Two gears in each robot wrist need their depth of mesh set at assembly, to under 0.02 mm of play. That means 6,000 spacers fitted a year, plus the stock to choose from.

The spacer lies between the back of a ring gear and the inner ring of a bearing. The bearing's bore is 70 mm and its inner ring reaches out to 78 mm. The gear's collar passes through the spacer at up to 70 mm, and its shoulder is 77 mm across on one gear and 78 mm on the other. Nominal gap: 0.5 mm, with 0.1 mm of scatter either way from the castings. Eight screws press the stack together with up to 32 kN. There is grease all round and no relative motion.

Thickness is the whole function, so I take it from precision strip and never machine the faces. Rings are cut from 0.4 to 0.6 mm in steps of 0.02 mm, and the fitter picks the one that leaves the mesh free but under its limit.

The ring is 77 mm outside, flush with the smaller shoulder, and 70.3 mm inside, so it drops over the collar without catching. That leaves 775 mm² of contact, and 32,000 / 775 = 41 MPa does not mark spring steel. A soft shim could creep and let the mesh open.

Laser cutting suits a family of eleven thicknesses with one outline, since no die has to match each gauge.

CAD program (build123d, mm):

```python
"""Wrist ring shim."""

from collections import namedtuple
from build123d import *

Thread = namedtuple("Thread", "pitch drill clear head key")
METRIC = {3: Thread(0.5, 2.5, 3.4, 5.5, 2.5), 4: Thread(0.7, 3.3, 4.5, 7, 3), 5: Thread(0.8, 4.2, 5.5, 8.5, 4),
          6: Thread(1, 5, 6.6, 10, 5), 8: Thread(1.25, 6.8, 9, 13, 6), 10: Thread(1.5, 8.5, 11, 16, 8),
          12: Thread(1.75, 10.2, 14, 18, 10), 16: Thread(2, 14, 18, 24, 14)}
LEAD_IN = 0.5
SHIM = 0.5  # under each ring gear; chosen from 0.4 to 0.6 in steps of 0.02, until its mesh has under 0.02 of play
J4_BEARING, WRIST_BEARING = (80, 120, 16), (70, 86, 8)
Z = Vector(0, 0, 1)
Holes = namedtuple("Holes", "plane points d depth sink", defaults=(None,))  # sink: counterbore diameter and depth
Tapped = namedtuple("Tapped", "plane points d depth fine", defaults=(None,))  # fine: pitch, if not coarse
Reamed = namedtuple("Reamed", "plane points d depth")
Bore = namedtuple("Bore", "plane d depth mouth at", defaults=(0, (0, 0)))  # mouth: depth of its lead-in
Pocket = namedtuple("Pocket", "plane sketch depth")


def outline(points, plane=Plane.XY):
    """A polygon; a third number rounds that corner."""
    area = sum(a[0] * b[1] - a[1] * b[0] for a, b in zip(points, [*points[1:], points[0]]))
    with BuildSketch() as sketch:
        Polygon(*[point[:2] for point in points][::1 if area > 0 else -1], align=None)
        for x, y, radius in (point for point in points if len(point) > 2):
            fillet(sketch.vertices().sort_by_distance((x, y, 0))[0], radius)
    return plane * sketch.face()


def circles(*rounds):
    """The outline of overlapping circles (x, y, diameter)."""
    with BuildSketch() as sketch:
        for x, y, diameter in rounds:
            with Locations((x, y)):
                Circle(diameter / 2)
    return sketch.sketch


def pitch_of(tapped):
    return tapped.fine or METRIC[tapped.d].pitch


def tap_drill(tapped):
    """Diameter and full depth of the hole under a thread."""
    return tapped.d - tapped.fine if tapped.fine else METRIC[tapped.d].drill, tapped.depth + 2 * pitch_of(tapped)


def ream_drill(reamed):
    """Diameter and full depth of the hole that is reamed."""
    return reamed.d - 0.2, reamed.depth + 0.7


def hole_section(feature):
    r, depth = feature.d / 2, feature.depth
    if isinstance(feature, (Tapped, Reamed)):
        drill, deep = tap_drill(feature) if isinstance(feature, Tapped) else ream_drill(feature)
        side = [(r, 0), (r, -depth), (drill / 2, -depth), (drill / 2, -deep)]
    elif isinstance(feature, Bore) and feature.mouth is not None:
        side = [(r + LEAD_IN, -feature.mouth), (r, -feature.mouth - LEAD_IN), (r, -depth)]
    elif isinstance(feature, Holes) and feature.sink:
        side = [(feature.sink[0] / 2, 0), (feature.sink[0] / 2, -feature.sink[1]), (r, -feature.sink[1]), (r, -depth)]
    else:
        side = [(r, 0), (r, -depth)]
    return [(0, side[0][1]), *side, (0, side[-1][1])]


def machine(*features):
    """Cuts pockets, bores and hole patterns into the piece that is being built."""
    for feature in features:
        if isinstance(feature, Pocket):
            extrude(feature.plane * feature.sketch, feature.depth, dir=-feature.plane.z_dir, mode=Mode.SUBTRACT)
            continue
        hole = Solid.revolve(outline(hole_section(feature), Plane.XZ), 360, Axis.Z)
        with Locations(feature.plane), Locations(*([feature.at] if isinstance(feature, Bore) else feature.points)):
            add(hole, mode=Mode.SUBTRACT)


RING_SHOULDER = 38.5
Plate = namedtuple("Plate", "sketch thick features", defaults=((),))


def pierced(sketch, *openings):
    """A flat blank less its openings: sketches, or (points, diameter)."""
    with BuildSketch() as blank:
        add(sketch)
        for opening in openings:
            add(circles(*[(*spot, opening[1]) for spot in opening[0]]) if isinstance(opening, tuple) else opening, mode=Mode.SUBTRACT)
    return blank.sketch


J4_SHIM, WRIST_SHIM = (Plate(pierced(circles((0, 0, outside)), ([(0, 0)], sizes[0] + 0.3)), SHIM) for sizes, outside in ((J4_BEARING, 92), (WRIST_BEARING, 2 * RING_SHOULDER)))
plate = WRIST_SHIM

with BuildPart() as part:
    extrude(plate.sketch, plate.thick, dir=Z)
    machine(*plate.features)

result = part.part
```
